Design the arm that carries one motor of a 3 inch race quadcopter; one pattern must serve all four corners, 4,000 pieces a year. With the craft's centre as datum, x forward and y left, the front left motor axis stands at (48.5, 54) mm, and the other three arms mirror this one about both axes. Two plates 3 mm apart clamp the root with M2 screws at 5 and 16 mm from the centre. A skid's horn, at x = 3 to 7.6 and y = 15.5 to 17.5, passes beside the root and must be kept from moving outward. The motor has four M2 threads on a 12 mm circle, at 45 degrees to the arm, a bell 18.5 mm across, and a shaft with a 4 mm clip that reaches 1.8 mm below its seat. It pulls up with 3.3 N; crashes bring knocks of 50 N. Carbon-fibre laminate is not available.

The gap between the plates makes this a flat 3 mm piece, routed from phenolic laminate. Being flat, it can lie on its back, which gives the other hand.

The root ends in a wedge whose faces lie on the craft's two axes, so four arms butt in a cross. Toward the horn the half width is 4.6 mm, which clears the horn's corner by 0.1 mm; on the free side it is 6.5 mm. A small ear reaches round behind the horn with 0.1 mm of play.

At the outer screw 9.0 mm of width remains, a modulus of 9.0 x 3² / 6 = 13.5 mm³. Thrust gives 3.3 x 56.6 / 13.5 = 14 MPa, which is easy. A 50 N knock gives 210 MPa, and phenolic breaks near 120, so a hard crash costs an arm.

The motor pad is 24 mm across and ends 13 mm past the axis, so its edge meets an obstacle before the bell does. A 5 mm hole clears the shaft's clip.

The model, in CadQuery:

```python
"""Arm. The four roots butt on each other in a cross, and each ear locks a horn of a skid. Two of the arms lie on their backs.

The origin is the craft's centre, at the underside of the front left arm; x runs out along the arm, 48.1 degrees to the left of forward, and z up."""

import math
import cadquery as cq

ROTOR_X, ROTOR_Y = 48.5, 54
ARM_REACH = math.hypot(ROTOR_X, ROTOR_Y)
M2_CLOSE = 2.1
M2_CLEAR = 2.2
ARM_T = 3
ROUTED_R = 1  # usual corner radius of a routed outline
RELIEF_D = 1.8  # diameter of the round in the notch between ear and root
ARM_OUTLINE = [(27, 5.7, 4), (ARM_REACH - 12.5, 5.2, 6), (ARM_REACH - 3, 13, 5), (ARM_REACH + 13, 4.6, 2)]
ROOT_OPEN, ROOT_CLOSED, ROOT_L = 4.6, 6.5, 21  # half widths toward the skid's horn and away from it; length
EAR_TIP, EAR_BACK = 5, (6.2, 19.8)  # x of the tip and (x, y) of the back of the ear that lies outside the horn, here with x forward and y left
ARM_HOLES = (5, 16)  # clamping screws, from the centre
MOTOR_PCD, MOTOR_RELIEF = 12, 5  # 12 mm pattern of 14xx motors
CAGE_Y = 15.5
SIDE_T = 2
HORN_PLAY = 0.1


def rounded_outline(corners):
    """A closed face through corners (x, y, radius)."""
    points = [c[:2] for c in corners]
    outline = cq.Sketch().polygon([*points, points[0]])
    for x, y, r in corners:
        if r:
            outline = outline.reset().vertices(cq.selectors.NearestToPointSelector((x, y, 0))).fillet(r)
    return outline.reset()


def both_sides(half):
    """Corners of an outline that is symmetric about the x axis."""
    return [(x, -y, *rest) for x, y, *rest in half] + half[::-1]


def on_arm(x, y):
    """(along, across) on the front left arm of a place in the frame."""
    return (x * ROTOR_X + y * ROTOR_Y) / ARM_REACH, (y * ROTOR_X - x * ROTOR_Y) / ARM_REACH


slope, ear_y = ROTOR_Y / ROTOR_X, CAGE_Y + SIDE_T + HORN_PLAY
notch_x = (ear_y * ROTOR_X - ROOT_OPEN * ARM_REACH) / ROTOR_Y
ear = [(*on_arm(*EAR_BACK), ROUTED_R), (*on_arm(EAR_TIP, ear_y), 0.5), (*on_arm(notch_x, ear_y), RELIEF_D / 2)]
wedge = [(ROOT_OPEN * slope, ROOT_OPEN, ROUTED_R), (0, 0, ROUTED_R), (ROOT_CLOSED / slope, -ROOT_CLOSED, ROUTED_R)]
arm = (
    cq.Workplane("XY")
    .placeSketch(rounded_outline([*both_sides(ARM_OUTLINE), *ear, *wedge, (ROOT_L, -ROOT_CLOSED, 6)]))
    .extrude(ARM_T)
    .faces(">Z")
    .workplane(origin=(0, 0, 0))
    .pushPoints([(s, 0) for s in ARM_HOLES])
    .hole(M2_CLOSE)
    .center(ARM_REACH, 0)
    .hole(MOTOR_RELIEF)  # room for the shaft's clip
    .polarArray(MOTOR_PCD / 2, 45, 360, 4)
    .hole(M2_CLEAR)
)

result = arm
```
